A camera levelling unit of 11 kg stands on a rover's deck, and this post holds it up. Below, the post is welded to the middle of a steel foot plate, 140 mm wide and 110 mm deep. Above, a 6 mm plate, 80 mm wide, lies against its front face, 20 mm ahead of the foot's centre, and is held by two M8 through-bolts 114 and 164 mm above the foot. The unit's roll axis runs fore and aft, 301 mm above the foot, with a peak torque of 57 N m. A drum overhangs the post, with its lowest point 199 mm up. Ten a year, outdoors.

Roll torque bends the post sideways, so the long side of the section goes across the vehicle: a 60 x 40 x 2 mm S235 tube, with a section modulus of about 6,200 mm³ that way. The peak torque gives 9 MPa, and 3 g sideways on the 11 kg adds 16. What remains is stiffness, which the camera needs. Sawn to 184 mm, the tube ends 15 mm under the drum.

Tightening M8 bolts across a hollow tube would draw its walls in. The rear wall therefore has 16.25 mm holes, through which sleeves are welded in to stand on the front wall; the front holes are 9 mm. Water that gets in at the open top runs out at the foot itself, through a half-round notch, 10 mm wide and 5 mm high, in the lower edge of the front and rear walls. The notch sits in the middle of each wall, where roll torque hardly stresses it, and the weld stops at its sides. A 4 mm hole through both walls, 10 mm above the foot, would have its lower edge 8 mm up. Water would stand that deep, about 16 ml, and rust the tube at its weld.

The part in CadQuery (millimetres):

```python
"""Column."""

import cadquery as cq

CLEAR = {3: 3.4, 4: 4.5, 5: 5.5, 6: 6.6, 8: 9, 10: 11, 12: 12.5}
TUBE_WALL, TUBE_R = 2, 3
DRAIN = 10  # width of the half-round notches at the foot; the weld stops at their sides
CRUSH_HOLE = 16.25
DECK_T = 5
DECK_Z = 760
DECK_TOP = DECK_Z + DECK_T
COLUMN = (60, 40)
COLUMN_TOP = 955
COLUMN_BOLT_Z = (885, 935)
COLUMN_FOOT = (140, 110, 6)


def rounded_bar(w, h, r, length):
    return cq.Workplane("XY").rect(w, h).extrude(length).edges("|Z").fillet(r)


def box_section(w, h, length, wall=TUBE_WALL):
    bore = rounded_bar(w - 2 * wall, h - 2 * wall, TUBE_R - wall, length)
    return rounded_bar(w, h, TUBE_R, length).cut(bore)


start = DECK_TOP + COLUMN_FOOT[2]
bolts = [(0, z - start) for z in COLUMN_BOLT_Z]

result = (
    box_section(*COLUMN, COLUMN_TOP - start)
    .copyWorkplane(cq.Workplane("XZ", origin=(0, COLUMN[1] / 2, 0)))
    .pushPoints(bolts)
    .circle(CLEAR[8] / 2)
    .cutBlind(COLUMN[1])
    .pushPoints(bolts)
    .circle(CRUSH_HOLE / 2)
    .cutBlind(2 * TUBE_WALL)
    .pushPoints([(0, 0)])  # centred on the lower edge, so that only its upper half cuts the walls
    .circle(DRAIN / 2)
    .cutBlind(COLUMN[1])
)
```
